- Spins with a robot joint's motor at up to 3,030 rpm. When power fails, a pin rises into its path and stops it.
- It sits on a 39.8 mm hub seat. A wave washer, 50 mm across, clamps it with 280 N against a snap ring, so that it slips at about 1.5 N·m and the rotor can run on.
- The pin's head is 12 mm across and 2 mm high, centred 49.5 mm from the axis.
- A fixed wall stands 47.3 mm from the axis.
- The gear ratio is 101:1; the joint must be caught within 1.3°.
- It has to survive rare stops at full speed, from either direction.
- Greased, closed room. 12,000 a year.

The steady load is small: 1.5 N·m at 45 mm is 33 N. The blow decides. The slipping clutch spares the star the rotor's energy but not its own: ½ × 1.3·10⁻⁵ kg·m² × (317 rad/s)² = 0.65 J, which the star must take up by bending. So it is blanked from 1.2 mm spring steel and hardened to 50 HRC, where it yields at about 1,550 MPa.

Three arms catch the joint within 120°/101 = 1.2°; two would need 1.8°. The arms reach to 46.1 mm, 2.6 mm into the pin head's circle and 1.2 mm short of the wall. They taper from 26 to 3 mm, with wide blends into the ring, to spread the bending.

A 7 mm hole in each arm makes it softer. The bore touches the hub only on a 3.9 mm pad under each arm and is relieved by 0.5 mm between, so the ring springs too. A strike test has to confirm it.

CAD program (CadQuery, mm):

```python
"""Large brake star. A ring with tapered arms. The large one has pierced arms and touches its hub only on a pad under each,
so that arms and ring spring together when one meets the pin at full speed"""

import math
import cadquery as cq

pin_r, pin_d = 49.5, 6
star_bore, thickness, arms = 40, 1.2, 3
root, tip = 26, 3
ring, blend = 28, 22
STAR_HOLE, STAR_HOLE_R, STAR_RELIEF, STAR_PAD = 7, 31, 0.5, 3  # the hole in each arm, the bore's relief, and the pads' width 0.1 inside the bore (3.9 at the bore itself)

star_r = pin_r - pin_d / 2 - 0.4
bore, pitch = star_bore / 2, 360 / arms


def polar(r, angle):
    return (r * math.cos(math.radians(angle)), r * math.sin(math.radians(angle)))


def radius(edge):
    return math.hypot(edge.Center().x, edge.Center().y)


def star_openings():
    """One arm's hole, and the relief of the bore from its pad to the next."""
    pad = math.degrees(STAR_PAD / 2 / bore)
    relief = bore + STAR_RELIEF
    openings = (
        cq.Workplane("XY")
        .moveTo(*polar(relief, 2.5 * pad))
        .threePointArc(polar(relief, pitch / 2), polar(relief, pitch - 2.5 * pad))
        .lineTo(*polar(bore - 0.1, pitch - pad))
        .lineTo(0, 0)
        .lineTo(*polar(bore - 0.1, pad))
        .close()
        .extrude(thickness)
        .edges("|Z")
        .filter(lambda e: radius(e) > bore)
        .fillet(8)
    )
    hole = cq.Workplane("XY").center(STAR_HOLE_R, 0).circle(STAR_HOLE / 2).extrude(thickness)
    return openings.union(hole)


arm = (
    cq.Workplane("XY")
    .polyline([(bore, -root / 2), (star_r, -tip / 2), (star_r, tip / 2), (bore, root / 2)])
    .close()
    .extrude(thickness)
)
star = cq.Workplane("XY").circle(ring).extrude(thickness)
for i in range(arms):
    star = star.union(arm.rotate((0, 0, 0), (0, 0, 1), i * pitch))

star = star.edges("|Z").filter(lambda e: radius(e) > ring + 1).fillet(0.8)
star = star.edges("|Z").filter(lambda e: radius(e) < ring + 1).fillet(blend)

star = star.cut(cq.Workplane("XY").circle(bore).extrude(thickness))
openings = star_openings()
for i in range(arms):
    star = star.cut(openings.rotate((0, 0, 0), (0, 0, 1), i * pitch))

result = star
```
